Seven contacts of a 480 V charging plug are pushed backwards with up to 100 N in all whenever it is plugged in, and this piece holds them and insulates their crimps. From the rear face of the nose, on which it bears, the collars end 6.5 mm ahead for earth at (0, 0), 4.5 mm for the power contacts at (±16, 0) and (±8, -13.9), and 5 and 1.5 mm for the pilots at (-8, 11.2) and (8, 11.2), in bores of 10.5 and 7 mm; crimp barrels of 5.2 and 2.2 mm reach up to 9.5 mm behind that face. It goes inside a skirt 55.8 mm across with a flat 20.9 mm above the axis, takes four 2.9 mm screws at (±19, ±11), and also carries a resistor 4.5 mm across and 15 mm long; 50,000 a year.

One plate can hold all seven contacts if it reaches each collar at its own depth. So the 2.5 mm plate carries seven spigots in four heights, each stopping 0.3 mm short of its collar to let the contact float. The push goes into four screws. It centres about 3.7 mm below the axis, as the pilots push only about a third as hard as the power contacts, so the lower two screws take about 33 N each and the upper two 17 N.

Behind the plate, sleeves 11 mm long surround the ends of the barrels and reach at least 4 mm past them. Holes of 6.8 and 3.8 mm, narrowing forwards with the draft, let the barrels through with at least 0.7 mm all round. A blind pocket, 5 mm wide, takes the resistor, which is glued in.

The material is flame-retardant glass-filled nylon, since it touches live parts. Every spigot, sleeve and hole runs along one axis with draft, so a plain two-plate injection mould makes it without slides.

CAD program (CadQuery, mm):

```python
"""Retainer. Spigots hold the sockets' collars forward; sleeves insulate the crimps.

z = 0 lies 12 mm ahead of the nose's rear face, which is at TOWER_Z. Z points forwards, out of the plug, and Y up to the flat.
"""

import math
import cadquery as cq

DRAFT = 0.6
SLOPE = math.tan(math.radians(DRAFT))
PLAY = 0.2
NOSE_R = 31
NOSE_LENGTH = 37
FLAT_DROP = 7
NOSE_CORNER = 10
TUBE_RECESS = 8
TUBE_Z = NOSE_LENGTH - TUBE_RECESS
POWER = dict(seat=10.5, barrel=5.2, sleeve=8.6)
PILOT = dict(seat=7, barrel=2.2, sleeve=4.4)
COLLAR_TO = 33
END_FLOAT = 0.3
CONTACTS = {  # x, y, size, how far the contact's mouth lies behind TUBE_Z, the front end of the nose's contact tubes: earth makes first, CP last. Seen from the front with the flat up, PP, L1 and L2 are on the left
    "PE": (0, 0, POWER, 1.5), "L1": (-16, 0, POWER, 3.5), "L2": (-8, -13.9, POWER, 3.5), "L3": (8, -13.9, POWER, 3.5),
    "N": (16, 0, POWER, 3.5), "PP": (-8, 11.2, PILOT, 3), "CP": (8, 11.2, PILOT, 6.5)}
TOWER_Z = -12
RETAINER_R, RETAINER_T, SLEEVE_LENGTH, SLEEVE_WALL, BARREL_PLAY = 27, 2.5, 11, 1.5, 0.8
CLEAR_HOLE = 3.4
RETAINER_SCREWS = [(x, y) for x in (-19, 19) for y in (-11, 11)]
POCKET_D = 5
POCKET = (0, 15.5, TOWER_Z - RETAINER_T)


def d_shape(r, z):
    """A circle with a flat top and rounded corners, parallel to the nose's outline, at height z."""
    corner = NOSE_CORNER + r - NOSE_R
    flat = r - FLAT_DROP
    cy = flat - corner
    cx = math.sqrt((r - corner) ** 2 - cy ** 2)
    tx, ty = cx * r / (r - corner), cy * r / (r - corner)
    return (
        cq.Workplane("XY", origin=(0, 0, z))
        .moveTo(-cx, flat)
        .lineTo(cx, flat)
        .tangentArcPoint((tx, ty), relative=False)
        .threePointArc((0, -r), (-tx, ty))
        .tangentArcPoint((-cx, flat), relative=False)
        .close()
        .val()
    )


def peg(d, root, tip):
    """A drafted round post or core pin, d across at its root."""
    return (
        cq.Workplane("XZ")
        .polyline([(0, root), (d / 2, root), (d / 2 - SLOPE * abs(tip - root), tip), (0, tip)])
        .close()
        .revolve(360, (0, 0, 0), (0, 1, 0))
    )


back = TOWER_Z - RETAINER_T
retainer = cq.Workplane(obj=cq.Solid.makeLoft(
    [d_shape(RETAINER_R - SLOPE * RETAINER_T, back), d_shape(RETAINER_R, TOWER_Z)], True))

for x, y, size, setback in CONTACTS.values():
    collar, bore = TUBE_Z - setback - COLLAR_TO - END_FLOAT, size["barrel"] + 2 * BARREL_PLAY
    at = (x, y, 0)
    retainer = (
        retainer
        .union(peg(size["seat"] - PLAY, TOWER_Z, collar).translate(at))
        .union(peg(size["sleeve"] + 2 * SLEEVE_WALL, back, back - SLEEVE_LENGTH).translate(at))
        .cut(peg(size["sleeve"], back - SLEEVE_LENGTH, back).translate(at))
        .cut(peg(bore, back, collar).translate(at))
    )

retainer = (
    retainer
    .union(peg(POCKET_D + 2 * SLEEVE_WALL, 0, -SLEEVE_LENGTH).translate(POCKET))
    .cut(peg(POCKET_D, -SLEEVE_LENGTH, 0).translate(POCKET))
)

for x, y in RETAINER_SCREWS:
    retainer = retainer.cut(peg(CLEAR_HOLE, back, TOWER_Z).translate((x, y, 0)))

result = retainer
```
